A sensor canister, dropped by parachute, holds its battery and radio on something that draws out at the front with the camera. 24 a year.

Datum: the back of the front bezel, on the canister's axis, in mm.

1. Everything must pass a round mouth of 68.
2. The bezel is 6 thick and may be slotted 4 deep. The carrier is bonded into it.
3. At 463 a plastic web, 2 thick, steadies the far end. It will be slotted to suit, and there is free room behind it.
4. The battery, 44 wide, 136 long and 30 high, weighs 360 g. Its middle is at 130, and a strap 25 wide holds it.
5. The radio, 56 wide and 20 high, weighs 110 g. Its middle is at 300, with screws 2.9 on the centre line 48 before and behind.
6. The parachute's opening pulls along the axis with about 26 g.

A flat board is enough: it slides out like a drawer, takes screws directly and glues into the bezel. Birch plywood 6 mm thick is light and laser-cut; two 2.2 mm pilots for the radio are drilled in a jig.

The mouth decides the width. The board's top lies 14 below the axis, so that the battery stands near the middle. At 52 wide, the lower corners are √(26² + 20²) = 32.8 from the axis, 1.2 inside the mouth. At 56 wide they would be at 34.4 and foul it.

The length is 475: 4 into the bezel's slot in front, and about 7 beyond the web behind, so the end can't slip out of it.

Notches 28 long and 5 deep in both edges let the strap lie close to the battery and stop it creeping. At 26 g the battery pulls with about 92 N along the board, held mainly by the strap's grip; that needs a test.

The model, in CadQuery:

```python
"""Store tray. y runs to the rear, and the back of the bezel, the brief's datum, is at y = 200.
The underside lies on z = 0; the canister's axis is at x = 0, z = 20."""

import cadquery as cq

PLY = 6
TAB_DEPTH = 4
PILOT = 2.2
CATCH_Z = 16
CATCH_THICK = 1.5
UNITS = {"Radio": ((-160, 1650), (56, 84, 20))}
BACKUP = (44, 136, 30)
STORE_FRONT = 200
STORE_TRAY = 52
STORE_BATTERY_AT = 330
STORE_RADIO_AT = 500
LATCH_AT = 646


def window(x0, x1, y0, y1, radius):
    return (
        cq.Workplane("XY")
        .center((x0 + x1) / 2, (y0 + y1) / 2)
        .rect(abs(x1 - x0), y1 - y0)
        .extrude(PLY)
        .edges("|Z")
        .fillet(radius)
    )


def strap_slots(x, wide, stations):
    return [window(x + way * (wide / 2 - 1), x + way * (wide / 2 + 7), y - 14, y + 14, 2) for way in (1, -1) for y in stations]


LATCH_PLANE = LATCH_AT + CATCH_Z + CATCH_THICK / 2


def store_radio_screws():
    return [(0, STORE_RADIO_AT + way * (UNITS["Radio"][1][1] / 2 + 6)) for way in (1, -1)]


tray = window(-STORE_TRAY / 2, STORE_TRAY / 2, STORE_FRONT - TAB_DEPTH, LATCH_PLANE + 8, 2)

for slot in strap_slots(0, BACKUP[0], [STORE_BATTERY_AT]):
    tray = tray.cut(slot)

result = (
    tray.faces(">Z")
    .workplane(origin=(0, 0, PLY))
    .pushPoints(store_radio_screws())
    .hole(PILOT)
)
```
